Background: in a hand-cranked press, one body holds a vertical rack and two cross shafts in line, and ties two uprights together.

Datum: the rack's axis at the body's lower face; x to the right, y to the rear, z up. Sizes in mm.

- Uprights bear at x = ±84, with M10 × 16 bolts through 2 mm sheet at y 0, z 12.5 and 112.5.
- Rack bushes: 25 diameter, 20 long, 36 collars on the faces at z 0 and 128.
- Fast shaft, y 18, z 75.5: bush 32 diameter at x −35 to −15, with a 35 collar on its left; bush 22 at x 66 to 84.
- Slow shaft, y 0, z 34.3: bush 18 at x 13 to 29, with a 21 collar on its right; bush 22 at x 66 to 84.
- Keep clear: a 74.8 gear on the fast shaft at x 33 to 49, its 34 hub to x 64, 30 diameter washers at x −80 to −38, a 31 pinion and its washer at x −15 to 12, and a 20.6 pinion on the slow shaft at x 32.5 to 49.5.
- A cover stands 64 in front and behind; within 6 of the uprights its flanges and their screws leave 45.
- Worst load: 9.9 kN between rack and fast shaft.
- Greased inside. 3,000 a year.

Six bush seats at set distances call for one stiff piece, bored in one holding. I cast it in A356 in a metal die. At 3,000 a year the die pays, and a machined block would mostly become chips.

The shape is an open frame. A 21 mm high lower bar and a 13 mm upper bar carry the rack bosses and run out to the uprights. The gear reaches z 112.9, so the upper bar starts at 114.5. A wall on the right holds both outer bushes, a wall at x −35 holds the far one, and a lug on the lower bar holds the inner one. Thin webs, 5 mm thick, stiffen the left end and leave a 32 mm gap at the washers.

The parting plane is y = 0, with 2° of draft to both sides. The shaft bosses have 6 mm of wall round their seats. The bolt holes are 18 mm deep for 14 mm of screw.

The model, in FreeCAD:

```python
"""Housing. Here z counts from the surface the press stands on: the body's lower face, z 0 in the brief, is at 536.5."""

from math import radians, sqrt, tan
import FreeCAD as App
import Part
from FreeCAD import Vector

CAST_DRAFT, CAST_R = 2, 1.5
STOCK = 1.5  # left on cast faces that are machined
PLATE_T = 2  # the uprights' sheet
HALF_SPAN = 84
SIDE_W = 130
BOLT_D = 10
ROWS = (549, 649)
RACK_PINION = (2.5, 10, 0.4, 31)
SLOW_PINION = (1.5, 11, 0.4, 20.6)
MAIN_GEAR = (1.5, 49, -0.4, 74.8)
RACK_FLAT = 7
RACK_M = RACK_PINION[0]
CENTRES = MAIN_GEAR[0] * (MAIN_GEAR[1] + SLOW_PINION[1]) / 2
FAST_Y, FAST_Z = RACK_FLAT + RACK_M * (RACK_PINION[1] / 2 + RACK_PINION[2] - 1), 612
SLOW_Z = FAST_Z - sqrt(CENTRES**2 - FAST_Y**2)


class Bush:
    def __init__(self, bore, seat, length, collar, thick, press):
        self.bore, self.seat, self.length = bore, seat, length
        self.collar, self.thick, self.press = collar, thick, press


SHAFT_BUSH = Bush(16, 22, 18, 24, PLATE_T, 0.05)  # its collar closes the hole in the upright
FAR_BUSH = Bush(18, 32, 20, 35, 3, 0.05)  # the rack's pinion passes through its seat
INNER_BUSH = Bush(12, 18, 16, 21, 2, 0.05)  # passes freely through the outer seat
RACK_BUSH = Bush(22.1, 25, 20, 36, 2, 0.1)  # the bore closes by 0.1 when pressed in
LEAD_IN = 0.5
FAR_X, INNER_X, OUTER_X = -35, 29, HALF_SPAN - SHAFT_BUSH.length
LOW_BAR, TOP_BAR, BAR_W, WEB_T, WEB_GAP = (538, 559), (651, 664), 22, 5, 32
BOSS_WALL, BOSS_Z, PAD_L, BOLT_DEPTH = 6, (536.5, 664.5), 26, 18


def drafted(outline, half, draft=CAST_DRAFT):
    """An outline in x and z, drawn out to both sides of the parting at y = 0 with draft."""
    inset = outline.makeOffset2D(-half * tan(radians(draft)), join=2).Wires[0]
    side = Part.makeLoft([outline, inset.translated(Vector(0, half, 0))], True)
    return side.fuse(side.mirror(Vector(0, 0, 0), Vector(0, 1, 0)))


def polygon(*points, r=0):
    """A closed outline; r rounds its right-angled corners, except those beyond the span."""
    corners = [Vector(x, 0, z) for x, z in points]
    bends = []
    for i, corner in enumerate(corners):
        if r and abs(corner.x) < HALF_SPAN:
            u = (corners[i - 1] - corner).normalize() * r
            v = (corners[(i + 1) % len(corners)] - corner).normalize() * r
            bends.append((corner + u, corner + (u + v) * (1 - sqrt(0.5)), corner + v))
        else:
            bends.append((corner,))
    edges = []
    for i, bend in enumerate(bends):
        edges.append(Part.LineSegment(bends[i - 1][-1], bend[0]).toShape())
        if len(bend) == 3:
            edges.append(Part.Arc(*bend).toShape())
    return Part.Wire(edges)


def span(x0, x1, z0, z1):
    return polygon((x0, z0), (x1, z0), (x1, z1), (x0, z1))


def round_x(x, y, z, d, length):
    """A cylinder along x, starting at x; a negative length runs toward -x."""
    cylinder = Part.makeCylinder(d / 2, abs(length))
    # turns z to x and x to y, so that the seam lies at +y, clear of the parting
    cylinder.Placement = App.Placement(Vector(min(x, x + length), y, z), App.Rotation(Vector(1, 1, 1), 120))
    return cylinder


def housing_casting():
    """A ladder frame: two bars carry the rack's bosses, two walls and a lug carry the shafts."""
    end, far, guide = HALF_SPAN + STOCK, (FAR_X - STOCK, FAR_X + FAR_BUSH.length), RACK_BUSH.collar
    bosses = [(far[0] - 1, far[1], FAST_Y, FAST_Z, FAR_BUSH), (OUTER_X, end + 1, FAST_Y, FAST_Z, SHAFT_BUSH),
              (INNER_X - INNER_BUSH.length, INNER_X + STOCK, 0, SLOW_Z, INNER_BUSH), (OUTER_X, end, 0, SLOW_Z, SHAFT_BUSH)]
    pad_x, pad_z = end - PAD_L, ROWS[1] - BAR_W / 2
    wall = (far[0] + 0.5, far[1] - 0.5)
    frame = polygon(
        (-end, LOW_BAR[0]), (end, LOW_BAR[0]), (end, TOP_BAR[1]), (-end, TOP_BAR[1]),
        (-end, pad_z), (-pad_x, pad_z), (-pad_x, TOP_BAR[0]),
        (wall[0], TOP_BAR[0]), (wall[0], LOW_BAR[1]), (-end, LOW_BAR[1]),
        r=3,
    )
    window = polygon(
        (wall[1], LOW_BAR[1]), (OUTER_X + 0.5, LOW_BAR[1]), (OUTER_X + 0.5, pad_z),
        (pad_x, pad_z), (pad_x, TOP_BAR[0]), (wall[1], TOP_BAR[0]),
        r=3,
    )
    casting = drafted(frame, BAR_W / 2).cut(drafted(window, BAR_W / 2, -CAST_DRAFT))

    for heights in ((LOW_BAR[0] + 2, FAST_Z - WEB_GAP / 2), (FAST_Z + WEB_GAP / 2, TOP_BAR[1] - 2)):
        casting = casting.fuse(drafted(span(-end + 2, FAR_X + 2, *heights), WEB_T / 2))
    edges = [
        edge
        for face in casting.Faces
        if abs(abs(face.CenterOfMass.y) - WEB_T / 2) < 0.01 and abs(face.normalAt(0, 0).y) > 0.9999
        for edge in face.Edges
        if edge.CenterOfMass.x > 1 - HALF_SPAN and abs(edge.CenterOfMass.z - FAST_Z) > WEB_GAP / 2 + 1
    ]
    casting = casting.makeFillet(CAST_R, edges)

    for x0, x1, y, z, bush in bosses:
        r = bush.seat / 2 + BOSS_WALL
        boss = round_x(x0, y, z, 2 * r, x1 - x0)
        if y:
            points = [(0, z - r - 5), (y + 3, z - r + 0.5), (y + 3, z + r - 0.5), (0, z + r + 5), (0, z - r - 5)]
            foot = Part.Face(Part.makePolygon([Vector(x0, py, pz) for py, pz in points]))
            boss = boss.fuse(foot.extrude(Vector(x1 - x0, 0, 0)))
        casting = casting.fuse(boss.common(drafted(span(x0 + 0.2, x1 - 0.2, z - 2 * r, z + 2 * r), y + r + 1)))

    for z0, z1 in ((BOSS_Z[0] - STOCK, LOW_BAR[1] - 1), (TOP_BAR[0] - 8, BOSS_Z[1] + STOCK)):
        boss = Part.makeCylinder(guide / 2, z1 - z0, Vector(0, 0, z0))
        casting = casting.fuse(drafted(span(-guide, guide, z0, z1), guide / 1.5).common(boss))
    return casting


housing = housing_casting().common(
    Part.makeBox(2 * HALF_SPAN, SIDE_W, BOSS_Z[1] - BOSS_Z[0], Vector(-HALF_SPAN, -SIDE_W / 2, BOSS_Z[0]))
)
housing = housing.cut(Part.makeCylinder(RACK_BUSH.seat / 2, BOSS_Z[1] - BOSS_Z[0], Vector(0, 0, BOSS_Z[0])))
for y, z in ((FAST_Y, FAST_Z), (0, SLOW_Z)):
    housing = housing.cut(round_x(HALF_SPAN, y, z, SHAFT_BUSH.seat, -PAD_L))
for x, y, z, way, bush in ((FAR_X, FAST_Y, FAST_Z, -1, FAR_BUSH), (INNER_X, 0, SLOW_Z, 1, INNER_BUSH)):
    housing = housing.cut(round_x(x, y, z, bush.seat, -way * bush.length))
    housing = housing.cut(round_x(x, y, z, bush.collar + LEAD_IN, way * 2 * STOCK))
for way in (1, -1):
    for z in ROWS:
        housing = housing.cut(round_x(way * HALF_SPAN, 0, z, BOLT_D, -way * BOLT_DEPTH))

result = housing.removeSplitter()
Part.show(result)
```
